A micro servo for a damp model boat hull has to be closed from below by a cover that passes a 23.5 x 12.7 mm tray opening with the screw heads inside its outline. In mm, heights from the base and x from the middle, it meets the case at 5.8 (23.0 x 12.3), whose lips hang 0.6 down between 0.55 and 1.0 inside the outline and stop 3.0 short of its corners; four screws with 1.9 x 0.8 heads enter at x ±10.1, y ±4.75; the motor (10 round, 8 over flats along x) at x 6.2 ends at 2.0, its solder tags at 1.1. A board 9.9 wide, but only 6.4 from its -x end to x -8.6 to clear the screws, lies from x -10.3 to 1.9 with its underside at 4.9 and 1.8 wide edge notches at x -5.4, above which a 9.5 potentiometer with its back at 10.4 is pushed down during assembly; a 3.0 x 1.0 ribbon leaves at the -x end under a 4.6 wide tongue ending at 2.05, whose 2.9 wide ridge reaches down to 1.85 and squeezes the ribbon by 0.2. Yearly need: 30,000.

The potentiometer is pushed down towards this cover, and motor and board lie over it, so its inside is mostly supports. Two posts, 1.2 mm wide, rise through the board's notches to 0.1 mm behind the potentiometer. Its glue carries the push, and should that give, the posts stop the potentiometer after 0.1 mm.

Blocks in the corners reach 1.9 mm, just under the motor. The same blocks roof the screw recesses, 2.7 mm square and 1.1 mm deep, which hide the 0.8 mm heads. Ledges 0.9 mm wide carry the board at 4.9 mm.

The end wall has a slot 4.7 mm wide, open at the top, so the ribbon is laid in and not threaded. Its bed is 3.1 mm wide and holds the three cores side by side under the tongue.

I mould it in glass-filled nylon with a 1.0 mm floor and walls. All supports stand upright, so the tool opens straight, without slides.

CAD program (build123d, mm):

```python
"""Bottom cover."""

import math
from build123d import *

UP = (Align.CENTER, Align.CENTER, Align.MIN)
WALL = 1.0
DRAFT = 0.6  # degrees
PLAY = 0.05  # a side, where one piece sits in another
GAP = 0.1  # takes up the scatter of a moulding or board
CASE_L, CASE_W, CASE_R = 23.0, 12.3, 0.4
LOW_SEAM = 5.8
EDGE_R = 0.2
INSIDE_R = 0.3  # of the mouldings' inside corners
RECESS, RECESS_H = 2.7, 1.1
TONGUE_W = 4.6
LIP_T, LIP_H, LIP_CORNER = 0.45, 0.6, 3.0  # half-lap at the seam
DECK_Z = 14.0
SCREW_X = 10.1
SCREW_Y = 4.75
SCREW_HOLE = 1.2
BOSS_D = 2.6
RIB_T = 0.9
OUTPUT_X, SHAFT_GAP = -5.4, 6.0
PIN_X = OUTPUT_X + SHAFT_GAP
MESHES = [(0.2, 9, 47), (0.2, 11, 49), (0.25, 11, 37), (0.4, 7, 23)]  # module, pinion, wheel
MOTOR_X = PIN_X + MESHES[0][0] * sum(MESHES[0][1:]) / 2
MOTOR_D = 10.0
MOTOR_FLATS = 8.0
MOTOR_L = 12.0
MOTOR_Z = DECK_Z - MOTOR_L
PARTITION_X = MOTOR_X - MOTOR_FLATS / 2 - PLAY - RIB_T / 2
POT_H = 3.6
POST_W, POST_Y = 1.2, 4.25  # two posts of the bottom cover stand behind the potentiometer
BOARD_T = 0.8
SERVO_BOARD_Z = LOW_SEAM - GAP - BOARD_T
LEDGE_X, LEDGE_Y = (-8.4, PARTITION_X), 4.2
RIBBON_D = 1.0
RIBBON_Z = WALL + RIBBON_D / 2 + PLAY
SCREWS = [(sx * SCREW_X, sy * SCREW_Y) for sx in (-1, 1) for sy in (-1, 1)]


def level(z, down=False):
    """A sketch plane at that height, facing up or down."""
    return Plane((0, 0, z), x_dir=(1, 0, 0), z_dir=(0, 0, -1 if down else 1))


def lean(z):
    """How far the drafted case has drawn in at that height."""
    return abs(z - LOW_SEAM) * math.tan(math.radians(DRAFT))


def case_outline(z, inset=0.0, down=False):
    inset += lean(z)
    with BuildSketch(level(z, down)) as sketch:
        RectangleRounded(CASE_L - 2 * inset, CASE_W - 2 * inset, CASE_R)
    return sketch.sketch


def case_room(z, down=False):
    """The inside of the case, between its four screw bosses."""
    inset = WALL + lean(z)
    with BuildSketch(level(z, down)) as sketch:
        Rectangle(CASE_L - 2 * inset, CASE_W - 2 * inset)
        with Locations(*SCREWS):
            Circle(BOSS_D / 2, mode=Mode.SUBTRACT)
        fillet(sketch.vertices(), INSIDE_R)
    return sketch.sketch


def lip(z, play=0.0, down=False):
    """The four lips of a seam or, with play, their rebates."""
    outer, inner = WALL - LIP_T + lean(z) - play, WALL + lean(z) + 2 * play
    with BuildSketch(level(z, down)) as sketch:
        Rectangle(CASE_L - 2 * outer, CASE_W - 2 * outer)
        Rectangle(CASE_L - 2 * inner, CASE_W - 2 * inner, mode=Mode.SUBTRACT)
        with GridLocations(CASE_L, CASE_W, 2, 2):
            Rectangle(2 * (LIP_CORNER - play), 2 * (LIP_CORNER - play), mode=Mode.SUBTRACT)
    return sketch.sketch


def motor_outline(z, play=0.0, x=0.0):
    with BuildSketch(level(z)) as sketch:
        with Locations((x, 0)):
            Circle(MOTOR_D / 2 + play)
            Rectangle(MOTOR_FLATS + 2 * play, 2 * MOTOR_D, mode=Mode.INTERSECT)
    return sketch.sketch


with BuildPart() as cover:
    extrude(case_outline(LOW_SEAM, down=True), LOW_SEAM, taper=DRAFT)
    fillet(cover.faces().sort_by(Axis.Z)[0].edges(), EDGE_R)
    # The room leaves ledges for the board, and corner blocks over the screw heads that back up the motor
    with BuildPart(mode=Mode.SUBTRACT) as room:
        extrude(case_room(LOW_SEAM, down=True), LOW_SEAM - WALL, taper=DRAFT)
        fillet(room.faces().sort_by(Axis.Z)[0].edges(), EDGE_R)
        with Locations(level(WALL)), GridLocations(CASE_L, CASE_W, 2, 2):
            Box(2 * (RECESS + WALL), 2 * (RECESS + WALL), MOTOR_Z - GAP - WALL, align=UP, mode=Mode.SUBTRACT)
        with BuildSketch(level(WALL)):
            with Locations(*[(x, side * (LEDGE_Y + WALL)) for x in LEDGE_X for side in (-1, 1)]):
                Rectangle(RIB_T, 2 * WALL)
        extrude(amount=SERVO_BOARD_Z - WALL, taper=DRAFT, mode=Mode.SUBTRACT)
    extrude(motor_outline(MOTOR_Z - GAP, GAP, MOTOR_X), LOW_SEAM - MOTOR_Z + GAP, taper=-DRAFT, mode=Mode.SUBTRACT)
    extrude(lip(LOW_SEAM, PLAY, down=True), LIP_H + PLAY, mode=Mode.SUBTRACT)
    # Posts that pass through notches of the board and back up the potentiometer, each on a rib of the wall
    foot, outer = SERVO_BOARD_Z - GAP, CASE_W / 2 - WALL - GAP
    for z, top, y0, y1, width in ((WALL / 2, foot, POST_Y - GAP, outer + WALL / 2, POST_W + 2 * GAP), (foot, DECK_Z - POT_H - GAP, POST_Y, outer, POST_W)):
        with BuildSketch(level(z)):
            with Locations((OUTPUT_X, 0)), GridLocations(0, y0 + y1, 1, 2):
                Rectangle(width, y1 - y0)
        extrude(amount=top - z, taper=DRAFT)
    # Slot for the tongue, and the ribbon's bed under it
    with BuildSketch(level(LOW_SEAM, down=True)):
        with Locations((-CASE_L / 2, 0)):
            Rectangle(3 * WALL, TONGUE_W + 2 * PLAY)
    extrude(amount=LOW_SEAM - RIBBON_Z - RIBBON_D / 2 + GAP, taper=DRAFT, mode=Mode.SUBTRACT)
    with Locations((-CASE_L / 2, 0, RIBBON_Z - RIBBON_D / 2)):
        Box(3 * WALL, 3 * RIBBON_D + 2 * PLAY, RIBBON_D, align=UP, mode=Mode.SUBTRACT)
    # Screw recesses
    with GridLocations(CASE_L, CASE_W, 2, 2):
        Box(2 * RECESS, 2 * RECESS, RECESS_H, align=UP, mode=Mode.SUBTRACT)
    with Locations(level(LOW_SEAM)), Locations(*SCREWS):
        Hole(SCREW_HOLE / 2)

result = cover.part
```
